- Where a wire tube ends inside a robot joint, something must steady it and lead four wires out through a circuit board without chafing.
- Heights from the tube's end. The tube is Ø10.98 outside and 8.5 inside, has one flat, 0.29 mm deep, along its last 5.5 mm, and turns up to 350° back and forth at 180°/s.
- An encoder ring turns with it; its top is at −2.5 mm.
- A fixed encoder cover lies from −1.7 to −0.2 mm, with a Ø16 hole.
- The board lies from +1.0 to +2.6 mm, with a Ø14 hole. It is fitted last and comes off for service.
- Loads: only the wires' side pull.
- Dry, no grease allowed. 1,200 a year.

This is a slow, dry plain bearing and a wire guide in one, so acetal fits: it slides on steel without grease and is kind to insulation. It is small and round, and I turn it from bar in two chuckings.

It needs no fastener. The lower part, Ø15.96, drops into the cover's Ø16 hole and is centred there. A lip of Ø17.6 rests on the cover, and the board then shuts it in with 0.3 mm to spare.

The bore is Ø11.04, so the tube turns in it with 0.03 mm all round, except at its flat, where the gap is 0.32 mm. The flat's two edges still guide the tube there, so they must be free of burrs, which would shave the acetal. The ring begins 0.5 mm above the encoder ring, and a step inside stays 0.4 mm clear of the tube's end.

Past that step the hole is 8.5 mm, the same as the tube's, so the wires meet no ledge. A Ø13.4 neck lines the board's hole up to its top face, where a 1 mm chamfer eases the wires over.

The part in build123d (millimetres):

```python
"""Small support ring. The tube's end is at z = 36, and z points toward the board."""

from math import dist
from types import SimpleNamespace
from build123d import *

SLIP = 0.04
EDGE = 0.3
SEAM_GAP = 2
MOULD_R = 0.5
BOARD_T = 1.6
GASKET_GAP = 1
GROMMET_T = 1.5


def circle_of(d, count, pcd, start):
    """A circle of screws: thread, number, pitch circle, angle of the first."""
    return SimpleNamespace(d=d, count=count, pcd=pcd, start=start)


def joint(**sizes):
    """A joint module. z runs from the output to the cap, 0 is on the branch, and the branch points along x. The heights follow from the stack."""
    j = SimpleNamespace(**sizes)
    j.seat = j.mouth - SEAM_GAP
    j.tube_z = j.seat + GROMMET_T + 0.5
    j.flange_top = j.seat + j.flange_t
    j.race_top = j.flange_top + j.race_t
    j.cup_mouth = j.race_top + j.cup_length
    j.gear_back = j.cup_mouth + 1
    j.plate_top = j.gear_back + j.plate_t
    j.web_front = j.plate_top + j.plate_t
    j.web_back = j.web_front + j.web_t
    j.front_z = j.gear_back + j.lip
    j.hub_top = j.front_z + j.front[2]
    j.stack_z = j.hub_top + j.winding + j.air
    j.stack_top = j.stack_z + j.stack
    j.rear_z = j.stack_top + j.winding + j.air
    j.motor_top = j.rear_z + j.rear_wall
    j.brake_z = j.motor_top - SPIGOT
    j.brake_top = j.brake_z + j.brake_t
    j.code_z = j.brake_top + SPIGOT + 0.5
    j.shaft_top = j.code_z + CODE_T
    j.step_z = j.shaft_top + 0.5
    j.code_top = j.step_z + CODE_T
    j.tube_top = j.code_top + 2.5
    j.board_z = j.brake_top + EAR_T + j.standoff
    j.cap_z = j.top + GASKET_GAP
    j.cap_top = j.cap_z + j.cap_t + j.bezel_t
    j.nose_z = j.gear_back - j.nose_pilot
    j.cam_z = j.cup_mouth - 1 - j.cam_t
    j.flats_z = j.motor_top + 0.5
    return j


def socket_at(kind, x, y, heading, turn=0):
    """Where the wires leave a plug, seen on the board, and which way."""
    return SimpleNamespace(kind=kind, at=Rot(0, 0, turn) * Pos(x, y) * Rot(0, 0, heading))


EAR_T = 1.5
SPIGOT = 1
CODE_T = 3
CORE_PIN_D = 3
SENSOR_LEAD = 1
LARGE = joint(
    name="Large", d=118, branch_d=117, mouth=-74, top=60, branch=68, line_z=-44, mark=-72,
    bezel_bore=94, bezel_t=2.5, bezel_edge=1.8, cap_d=113, cap_t=1.5, cap_screws=circle_of(3, 4, 106, 45), cap_screw=10,
    bore=111, room=109, rim=99, rim_t=9, web_t=8, branch_room=101, branch_wall=12,  # housing inside
    pilot=78, pilot_t=3, seam_screws=circle_of(4, 10, 98, 18), seam_screw=12, way=7.5, dowel=(4, 10), branch_turn=9,  # seam
    flange_d=107, flange_t=9, boss_d=26, tube=(18, 14), tube_step=17, grommet=(9, 12, 16), cup_screws=circle_of(6, 10, 38, 0), cup_screw=30,  # output
    gear_d=107, race_d=68, race_t=15, cup_d=61, cup_wall=0.7, cup_length=30, cup_boss=(48, 5), ring_t=12, ring_pilot=76,  # size 25 gear
    cam_t=8, nose_pilot=0.5, cam_screws=circle_of(3, 4, 31, 45), cam_screw=16, gear_screws=circle_of(4, 10, 100, 0), gear_screw=25,
    core_screws=circle_of(3, 2, 98, 8), core_screw=16, core_pin=circle_of(CORE_PIN_D, 1, 98, 116),  # hold and clock gear and motor as one cartridge
    plate_t=4, lip=2, front=(40, 52, 7), rear=(25, 37, 7), shaft_bore=20, seal=(24, 4), tail_d=24, code_seat=23, flats=22,  # rotor shaft and bearings
    motor_d=89, stator=(85, 53), rotor=(52, 42), stack=22, winding=4, air=1, rear_wall=9.5, lead_r=38, lead_hole=6,  # motor
    brake_d=66, brake_t=12, brake_pilot=45, ear_r=4, code_d=52, standoff=12, stud=19, hex=5.5, posts=circle_of(3, 3, 74, 90),  # brake and encoders
    board_d=96, board_hole=20, board_flat=41, encoder_at=144, drop_x=47, drop_y=9, lead_drop=44, power=2.2, motor_lead=2,  # board, and wires of 1.5 mm2
    sockets={"shaft power": socket_at("Power socket", -15, 0, 0), "shaft signal": socket_at("Signal socket", 0, 16, 270), "branch power": socket_at("Power socket", 38, -4, 0),
             "branch signal": socket_at("Signal socket", 36, 10, 0), "motor": socket_at("Motor socket", 0, -36.5, 270), "brake": socket_at("Brake socket", 15, -19.5, 270),
             "thermistor": socket_at("Thermistor socket", -15.5, -19.5, 270)},
    rated=140, peak=180,  # 0.125 Nm/A: 1.87 Nm at 15 A, and 2.4 Nm at the drive's 20 A, through a gear of 75 %
)
SMALL = joint(
    name="Small", d=80, branch_d=79, mouth=-50, top=42, branch=50, line_z=None, mark=-90,
    bezel_bore=63, bezel_t=2, bezel_edge=1.2, cap_d=76.6, cap_t=1.2, cap_screws=circle_of(2.5, 3, 71, 60), cap_screw=8,
    bore=74, room=72, rim=66, rim_t=7.5, web_t=5, branch_room=67, branch_wall=8,  # housing inside
    pilot=50, pilot_t=2.5, seam_screws=circle_of(3, 8, 62, 22.5), seam_screw=10, way=6, dowel=(3, 8), branch_turn=0,  # seam
    flange_d=70, flange_t=7, boss_d=15, tube=(12, 8.5), tube_step=11, grommet=(6, 8, 10.5), cup_screws=circle_of(4, 6, 21, 0), cup_screw=20,  # output
    gear_d=70, race_d=44, race_t=10, cup_d=35, cup_wall=0.5, cup_length=20, cup_boss=(29, 3), ring_t=8, ring_pilot=46,  # size 14 gear
    cam_t=5, nose_pilot=0, cam_screws=circle_of(2, 4, 20.5, 45), cam_screw=10, gear_screws=circle_of(3, 8, 60, 0), gear_screw=16,
    core_screws=circle_of(2.5, 2, 62, 10), core_screw=12, core_pin=circle_of(CORE_PIN_D, 1, 62, 100),  # hold and clock gear and motor as one cartridge
    plate_t=3, lip=1.5, front=(25, 37, 7), rear=(17, 26, 5), shaft_bore=13, seal=(16, 3), tail_d=16.5, code_seat=15.5, flats=14.8,  # rotor shaft and bearings
    motor_d=54, stator=(50, 32), rotor=(31, 25), stack=12, winding=2.5, air=0.5, rear_wall=7, lead_r=22, lead_hole=3.5,  # motor
    brake_d=40, brake_t=7, brake_pilot=32, ear_r=2.9, code_d=32, standoff=10, stud=12, hex=4, posts=circle_of(2.5, 3, 48, 90),  # brake and encoders
    board_d=64, board_hole=14, board_flat=26, encoder_at=135, drop_x=30, drop_y=7.7, lead_drop=28.5, power=1.5, motor_lead=1.2,  # board, and wires of 0.5 mm2
    sockets={"shaft power": socket_at("Wrist power socket", -12, -1, 0), "shaft signal": socket_at("Signal socket", 0, 11, 270), "branch power": socket_at("Wrist power socket", 23, -1.4, 0),
             "branch signal": socket_at("Signal socket", 21.5, 12, 0), "motor": socket_at("Wrist motor socket", 0, -23, 270)},
    rated=15, peak=28,  # 0.125 Nm/A: 0.22 Nm at 1.8 A, and 0.4 Nm at the drive's 3.2 A, through a gear of 70 %
)
for size in (LARGE, SMALL):
    size.sockets["encoder"] = socket_at("Encoder socket", size.lead_drop - 5 * SENSOR_LEAD, 0, 0, size.encoder_at)


def chamfered(points):
    """The corners of a half section, (r, z) or (r, z, chamfer), with the chamfers worked in."""
    corners = []
    for before, here, after in zip([points[-1], *points], points, [*points[1:], points[0]]):
        if len(here) == 2:
            corners.append(here)
            continue
        for other in (before, after):
            share = here[2] / dist(here[:2], other[:2])
            corners.append((here[0] + (other[0] - here[0]) * share, here[1] + (other[1] - here[1]) * share))
    return corners


def half_section(points, rounded=(), radius=MOULD_R):
    with BuildSketch(Plane.XZ) as section:
        with BuildLine():
            Polyline(*chamfered(points), close=True)
        make_face()
        for corner in rounded:
            fillet(section.vertices().sort_by_distance(corner)[0], radius)
    return section.sketch


def support_ring_outline(j):
    """Steadies the wire tube, and leads the wires over its edge and through the board, which shuts the ring in."""
    bore, mouth, seat, neck, spigot = j.tube_step / 2 + 0.02, j.tube[1] / 2, (j.tube[0] + 4 - SLIP) / 2, j.board_hole / 2 + 0.8, j.board_hole / 2 - 0.3
    low, lid, under, top = j.code_top + 0.5, j.code_top + 2.3, j.board_z - 0.3, j.board_z + BOARD_T
    return [(bore, low, EDGE), (seat, low, EDGE), (seat, lid), (neck + 1, lid), (neck + 1, under), (spigot, under), (spigot, top, EDGE),
            (mouth, top, 1), (mouth, j.tube_top + 0.4), (bore, j.tube_top + 0.4)]


outline = support_ring_outline(SMALL)

with BuildPart() as part:
    revolve(half_section(outline), Axis.Z)

result = part.part
```
